A busway housing clamps a stack of insulated copper bars between two side members, and this is the rear one. We need 6,000 a year.

Measure from the housing's middle: y to the rear, z up, x along.
- The stack's rear face is flat, at y = 17.25, 120 high, and must be backed over a housing length of 1770.
- Covers lie above and below, with their inner faces at z = ±64 and their seats 105 wide, centred.
- Each cover is held by M8 bolts at y = 32.5 and x = ±65, ±265, ±465, ±665 and ±865. The nuts have flanges of 17.9 and go on from inside the member.
- The stack is hard throughout. A fixture closes the housing on it with 20 kN, and this member must be the spring that then keeps it clamped.
- In a short circuit the stack pushes rearward with about 46 kN per metre, 0.38 MPa.
- It works indoors at up to 40 °C, and must stay in one piece through a fire at 950 °C.

The load is spread along the whole length and the covers need two seats, so the part is a channel: a web on the stack, with flanges turned to the rear under the covers. One constant section suits roll forming from galvanised DX51D coil.

The sheet is 3 thick. Taken alone and built in at the bends, 116 of flat web would see 0.38 × 116² / (2 × 3²), about 285 MPa; at 2.5 it would be about 410. The copper behind it shares the bending, which lowers the figure. DX51D has no guaranteed yield, so a short-circuit test must prove the web.

The web is drawn flat, as it stands in the closed housing. Made flat, it would not keep the stack clamped. So it is rolled with a crown of 0.4 toward the stack, between two creases at z = ±20, which the fixture then presses flat.

The flanges end at y = 52.5, flush with the cover's seat. Bends are R3 inside and end at y = 23.25, so a nut's flange clears them by 0.3. The ten holes in each flange are 9, a normal clearance for M8.

The part in OpenSCAD (millimetres):

```openscad
// Rear side plate. Channel, open toward +y. The origin is the middle of the housing.
// The web is rolled with a crown of 0.4 toward the stack, between creases 20 above and below the middle.
// It is drawn pressed flat, as in the closed housing.

$fn = 96;

HEIGHT = 165;
HOUSING_LENGTH = 1770;
SHEET = 2.5;
BAR_THICKNESS = 5;
EARTH_THICKNESS = 2.5;
WRAP = 1.25;  // thirteen layers of mica
PHASES = ["N", "L3", "L2", "L1"];
STACK_PITCH = BAR_THICKNESS + 2 * WRAP;
PACKER = 1;
ROOM_WIDTH = EARTH_THICKNESS + len(PHASES) * STACK_PITCH + 2 * PACKER;
TROUGH_WIDTH = 105;  // outside; the side plates' flanges are flush with it
TROUGH_DEPTH = 16;
SIDE_SHEET = 3;  // of the side plates, whose webs bear a short circuit
SIDE_BEND_RADIUS = 3;
WEB_WIDTH = ROOM_WIDTH + 2 * SIDE_SHEET;  // over both side plates
ROOM_HEIGHT = HEIGHT - 2 * (TROUGH_DEPTH + SHEET);
BOLT_PITCH = 200;
BOLT_MIDDLE_PITCH = 130;
BOLTS_A_HALF_ROW = 5;
BOLT_Y = 32.5;
BOLT_HOLE = 9;  // in the flanges, ISO 273 medium
BOLT_XS = [for (way = [-1, 1], k = [0 : BOLTS_A_HALF_ROW - 1]) way * (BOLT_MIDDLE_PITCH / 2 + k * BOLT_PITCH)];

eps = 0.01;

// Middle lines of the web and the flanges, and the flanges' free edge
web = (WEB_WIDTH - SIDE_SHEET) / 2;
edge = TROUGH_WIDTH / 2;
flange = (ROOM_HEIGHT - SIDE_SHEET) / 2;

// A block from x = start to x = end, with its two corners at the start rounded.
module rounded_block(start, end, half_height, radius) {
    hull() {
        for (way = [-1, 1])
            translate([start + radius, way * (half_height - radius)])
                circle(radius);
        translate([end - 1, -half_height])
            square([1, 2 * half_height]);
    }
}

// The section of the folded sheet, open toward +x.
module folded_section() {
    difference() {
        rounded_block(web - SIDE_SHEET / 2, edge, flange + SIDE_SHEET / 2, SIDE_BEND_RADIUS + SIDE_SHEET);
        rounded_block(web + SIDE_SHEET / 2, edge + eps, flange - SIDE_SHEET / 2, SIDE_BEND_RADIUS);
    }
}

module plate() {
    difference() {
        rotate([90, 0, 90])
            linear_extrude(HOUSING_LENGTH, center = true)
                folded_section();
        for (x = BOLT_XS)
            translate([x, BOLT_Y, 0])
                cylinder(h = ROOM_HEIGHT + 2, d = BOLT_HOLE, center = true);
    }
}

plate();
```
